A toy robot rolls on hard indoor floors on four small driven wheels, 400,000 tyres a year in all. Each tyre has to grip the floor and stay on its wheel without glue.

Given:
- Wheel: rim 20 mm across and 4.6 wide. Round its middle runs a rib 0.6 high, 1.2 wide at the root and 1.0 at the top.
- The axle should lie 11.7 to 11.9 mm above the floor.
- Room round the fitted tyre: 24.7 mm across and 5.6 wide.
- Load: about 1 N of weight, and at most 25 mN·m of drive, both ways.
- It is fitted by hand and must not mark floors.

Grip and a glueless fit both call for something soft and stretchy. TPE gives that and can be injection moulded, with the groove simply stripped off the core.

The bore is 19.7 mm, so the 20 mm rim stretches it by 1.5 % and it holds itself. A groove 0.6 mm deep takes the wheel's rib, which keeps the tyre from walking off sideways.

As moulded it is 23.4 mm across; on the rim it grows to about 23.7 mm. That puts the axle within the height asked for and leaves 0.5 mm all round. At that radius, 25 mN·m is 2.1 N at the tread, more than 1 N of weight can hold, so the tyre slips on the floor before the drive is overloaded.

It is as wide as the rim, 4.6 mm. Both edges of the tread are bevelled, 0.5 by 0.8 mm.

CAD program (FreeCAD, mm):

```python
"""Tyre. Stretched over the wheel's rib."""

import FreeCAD as App
import Part
from FreeCAD import Vector

TYRE_D = 23.4
TYRE_W = 4.6
RIM_D = 20
TYRE_STRETCH = 0.015  # on its rim the tyre is 23.7 across, and its tread runs 0.5 clear all round in its room of 24.7

w, r = TYRE_W / 2, RIM_D / 2 * (1 - TYRE_STRETCH)
outline = [(r + 0.6, 0.5), (r, 0.6), (r, w), (TYRE_D / 2 - 0.5, w), (TYRE_D / 2, w - 0.8)]
points = [Vector(x, 0, z) for x, z in outline] + [Vector(x, 0, -z) for x, z in outline[::-1]]
profile = Part.Face(Part.makePolygon(points + points[:1]))
tyre = profile.revolve(Vector(0, 0, 0), Vector(0, 0, 1), 360)

result = tyre
Part.show(result)
```
